This is the outside of the female end of a 16 A power cord. Datum: centre of the shoulder, y toward the cord.

- Ahead of y = 0 it is a C19 nose for a C20 inlet: 28 x 20 mm, at most 0.7 under, at least 20 long, corners R3.5 or more.
- It surrounds a sealed hard insert, 24 x 17.5 mm at y = 13, tapering 0.5° a side to y = -19. Three slotted mouths continue 1.5 mm to the face. Passages through the insert may be filled.
- Two arms on the insert run back to y = 26, within 10 mm of the axis.
- A PVC-sheathed cord, 7.8 mm across, begins at y = 28 and leaves along the axis. Its three cores, each 2.9 mm across, come out of the insert's back at y = 14.5, at (x, z) = (-2.65, 4), (2.65, 4) and (3.35, -4), and gather into it.

A gloved hand pulls it off with up to 60 N. The cord entry bears 60 N and repeated bending. Pins reach 70 °C. Keep within 40 x 30 mm and 80 mm of length. We need 200,000 a year.

Flexible PVC, insert moulded, fuses to the PVC sheath and needs no clamp. The sheath is buried from y = 28 to 48. Leaving out three 1.8 mm slot rows, the bond carries 60/(π x 7.8 x 14.6) = 0.17 MPa.

The nose is 20.5 mm long and tapers from 28 x 20 to 27.64 x 19.64 mm, inside the 0.7 mm allowance. It leaves about 1.4 mm of PVC above and below the insert and 2.1 mm at its sides. PVC in the insert's passages keys the two together.

Behind the 32.5 x 24 mm shoulder, the grip narrows to a 19 x 16 mm waist. A 23 x 21.5 mm collar then gives gloved fingers an edge to pull on.

The round guard tapers from 15.5 to 13.5 mm. Its slot rows alternate between top and bottom and the two sides, so it bends both ways. All slots open along the mould's pull, square to the parting plane through the cord. The end is 68.5 mm long.

The part in CadQuery (millimetres):

```python
"""Connector body."""

import math
import cadquery as cq

POLE_PITCH, EARTH_OFFSET = 13, 8
NOSE_W, NOSE_H, NOSE_R, NOSE_L = 28, 20, 4, 20.5
SLOTS, SLOT_H = (6.5, 6.5, 7.5), 2.7
POCKET_PITCH = 12  # the outer walls of the contacts' pockets are in line with the slots
POLES, POCKETS = ([(-pitch / 2, EARTH_OFFSET / 2, 1), (pitch / 2, EARTH_OFFSET / 2, -1), (0, -EARTH_OFFSET / 2, 1)]
                  for pitch in (POLE_PITCH, POCKET_PITCH))  # x, z, side of the crimp; earth last
DRAFT, GRIP_DRAFT = 0.5, 2
GRIP = [(0, 32.5, 24, 4), (4, 32.5, 24, 4), (10, 30, 22, 4), (15, 25.5, 19, 4), (20, 19.5, 16, 3.5)]
COLLAR = [GRIP[-1], (21.5, 19, 16, 3.5), (23, 20.5, 18, 3.5), (24.5, 22.5, 20.5, 3.5), (26, 23, 21.5, 3.5), (27, 22, 20.5, 3.5)]
COLLAR_BACK = [COLLAR[-1], (29.5, 12, 10, 3.5)]
GUARD_Y, GUARD_END, GUARD_D, GUARD_TIP_D, GUARD_R = COLLAR[-1][0], 48, 15.5, 13.5, 1
GUARD_SLOT_Y, GUARD_SLOT_PITCH, GUARD_SLOT_W, GUARD_WEB = 35.5, 4.5, 1.8, 3.5
SKIN = 1.5  # PVC over the front of the housing
CONNECTOR_PIN = (0.6, 4, 0.5)
BOX_Y = -3.5
MOUTH_RIM = 1
CASE_W, CASE_H, CASE_R, CASE_END = 24, 17.5, 3, 13
FRONT_WALL, POCKET_W, POCKET_H = 1.2, 7.5, 4.7  # at the pocket's floor
HOLLOW, HOLLOW_X, MIDDLE_HOLLOW = (3.8, 5.2, 1), 8.1, (2.6, 5.2, 1)  # the PVC fills these and keys itself
CAP_T, CAP_RIM, SEAL_L = 1.5, 1, 2
ARM_X, ARM_Z, ARM_T, ARM_END, ARM_W = 4.5, -0.4, 1.8, 26, (5.5, 2)
GLAND_X = 3.35  # cap and housing close a hole here on a core's insulation
GATE, GATE_STUB = (1, 2), 0.1  # edge gates of case and cap, either side of their joint
POCKET_Y = SKIN + FRONT_WALL - NOSE_L
CORD_D = 7.8
CORE_D = 2.9
LAY_R = 1.7
LAY_ANGLES = (150, 30, 270)
FAN_Y, SHEATH_Y = 20, 28  # where gathering and sheath begin
BUNDLE_D, BUNDLE_L = 4.8, 2.5  # no melt gets between the gathered cores


def drafted(length):
    return length * math.tan(math.radians(DRAFT))


def drafted_block(w, h, r, length, start, way=-1):
    """A rounded rectangle that narrows along y, toward the front (-1) or the rear (1)."""
    outline = cq.Sketch().rect(w, h).vertices().fillet(r)
    plane = cq.Plane(origin=start, xDir=(1, 0, 0), normal=(0, way, 0))
    return cq.Workplane(plane).placeSketch(outline).extrude(length, taper=DRAFT)


def rod(d, y0, y1, z=0):
    return cq.Workplane("XZ", origin=(0, y1, z)).circle(d / 2).extrude(y1 - y0)


def section(y, w, h, r):
    """A rounded rectangle whose sides lean in from the parting line."""
    top = w / 2 - h / 2 * math.tan(math.radians(GRIP_DRAFT))
    points = [(w / 2, 0), (top, h / 2), (-top, h / 2), (-w / 2, 0), (-top, -h / 2), (top, -h / 2)]
    outline = cq.Wire.makePolygon([cq.Vector(x, y, z) for x, z in points], close=True)
    return outline.fillet2D(r, [v for v in outline.Vertices() if abs(v.Z) > 1])


def guard_slot(x, y, z, w):
    """A slot that widens upward from z."""
    flare = GUARD_D * math.tan(math.radians(GRIP_DRAFT / 2))
    return (
        cq.Workplane("XY", origin=(x, y, z))
        .rect(w, GUARD_SLOT_W)
        .workplane(offset=GUARD_D / 2)
        .rect(w + flare, GUARD_SLOT_W + flare)
        .loft()
    )


def grip():
    """Grip, finger collar and slotted cord guard."""
    cone = cq.Solid.makeCone(
        GUARD_D / 2, GUARD_TIP_D / 2, GUARD_END - GUARD_Y, cq.Vector(0, GUARD_Y, 0), cq.Vector(0, 1, 0)
    )
    part = cq.Workplane(obj=cone).edges(">Y").fillet(GUARD_R)
    for rows in (GRIP, COLLAR, COLLAR_BACK):
        part = part.union(cq.Workplane(obj=cq.Solid.makeLoft([section(*row) for row in rows])))
    side_x = (GUARD_D + GUARD_WEB) / 2
    slots = [
        guard_slot(0, GUARD_SLOT_Y, GUARD_WEB / 2, 2 * GUARD_D),
        guard_slot(0, GUARD_SLOT_Y + 2 * GUARD_SLOT_PITCH, GUARD_WEB / 2, 2 * GUARD_D),
        guard_slot(-side_x, GUARD_SLOT_Y + GUARD_SLOT_PITCH, 0, GUARD_D),
        guard_slot(side_x, GUARD_SLOT_Y + GUARD_SLOT_PITCH, 0, GUARD_D),
    ]
    for slot in slots:
        part = part.cut(slot).cut(slot.mirror("XY"))
    return part


def nose():
    return drafted_block(NOSE_W, NOSE_H, NOSE_R, NOSE_L, (0, 0, 0))


def gate_stub(way, rim):
    """What is left of the gate on top of a case (1) or under the cap (-1)."""
    return cq.Workplane(origin=(0, CASE_END - way * GATE[0] / 2, way * rim)).box(GATE[1], GATE[0], 2 * GATE_STUB)


def arms():
    """They reach back beside the cores, stiffen the grip and thin its PVC."""
    (root, tip), length = ARM_W, ARM_END - CASE_END
    arm = (
        cq.Workplane("XZ", origin=(ARM_X + root / 2, CASE_END, ARM_Z))
        .rect(root, ARM_T)
        .workplane(offset=-length)
        .center(drafted(length) + (tip - root) / 2, 0)
        .rect(tip, ARM_T - 2 * drafted(length))
        .loft()
    )
    return arm.union(arm.mirror("YZ"))


def case():
    """The block of the housing, its pockets shut: drafted and cored, with three mouths that reach the face."""
    front = SKIN - NOSE_L
    part = drafted_block(CASE_W, CASE_H, CASE_R, CASE_END - front, (0, CASE_END, 0))
    # two passages for the PVC, beside the earth pole
    for x in (-HOLLOW_X, HOLLOW_X):
        part = part.cut(drafted_block(*HOLLOW, CASE_END - front, (x, CASE_END, -EARTH_OFFSET / 2)))
    part = part.cut(
        drafted_block(*MIDDLE_HOLLOW, BOX_Y - FRONT_WALL - front, (0, front, EARTH_OFFSET / 2), way=1)
    )
    for (x, z, _), w in zip(POLES, SLOTS):
        mouth = cq.Workplane("XZ", origin=(x, front, z)).rect(w + 2 * MOUTH_RIM, SLOT_H + 2 * MOUTH_RIM).extrude(SKIN)
        part = part.union(mouth)
    return part


# width and height of a pocket at the housing's rear
MOUTH_W, MOUTH_H = (size + 2 * drafted(CASE_END - POCKET_Y) for size in (POCKET_W, POCKET_H))


def cap():
    """The plate that seals the pockets, with its arms."""
    y = CASE_END + CAP_T / 2
    part = cq.Workplane(origin=(0, y, 0)).box(POCKET_PITCH + MOUTH_W + 2 * CAP_RIM, CAP_T, EARTH_OFFSET - MOUTH_H)
    for x, z, side in POCKETS:
        part = part.union(
            cq.Workplane(origin=(x - side * CAP_RIM / 2, y, z))
            .box(MOUTH_W + CAP_RIM, CAP_T, MOUTH_H + 2 * CAP_RIM)
            .edges("|Y")
            .fillet(CAP_RIM)
        )
    return part.union(arms())


def core(pole):
    """A core's way from its gland into the sheath: a straight and two tangent arcs."""
    x, z, side = POCKETS[pole]
    x += side * GLAND_X
    angle = math.radians(LAY_ANGLES[pole])
    start = cq.Vector(x, CASE_END - SEAL_L, z)
    fan = cq.Vector(x, FAN_Y, z)
    end = cq.Vector(LAY_R * math.cos(angle), SHEATH_Y, LAY_R * math.sin(angle))
    first = cq.Edge.makeTangentArc(fan, cq.Vector(0, 1, 0), (fan + end) * 0.5)
    second = cq.Edge.makeTangentArc(first.endPoint(), first.tangentAt(1), end)
    path = cq.Wire.assembleEdges([cq.Edge.makeLine(start, fan), first, second])
    return cq.Workplane("XZ", origin=start.toTuple()).circle(CORE_D / 2).sweep(path)


def cord_end():
    """The three cores and the sheath, as they lie in a body."""
    cores = [core(pole) for pole in range(len(POCKETS))]
    return [*cores, rod(BUNDLE_D, SHEATH_Y - BUNDLE_L, SHEATH_Y), rod(CORD_D, SHEATH_Y, GUARD_END)]


def connector_insert():
    """What the melt meets in the connector's mould; contacts and crimps are shut away in the pockets."""
    housing = (
        case()
        .union(cap())
        .union(gate_stub(1, CASE_H / 2))
        .union(gate_stub(-1, EARTH_OFFSET / 2 + MOUTH_H / 2 + CAP_RIM))
    )
    return [housing, *cord_end()]


pin_d, pin_z, pin_depth = CONNECTOR_PIN

body = grip().union(nose())
for tool in [*connector_insert(), rod(pin_d, -NOSE_L, pin_depth - NOSE_L, pin_z)]:
    body = body.cut(tool)

result = body
```
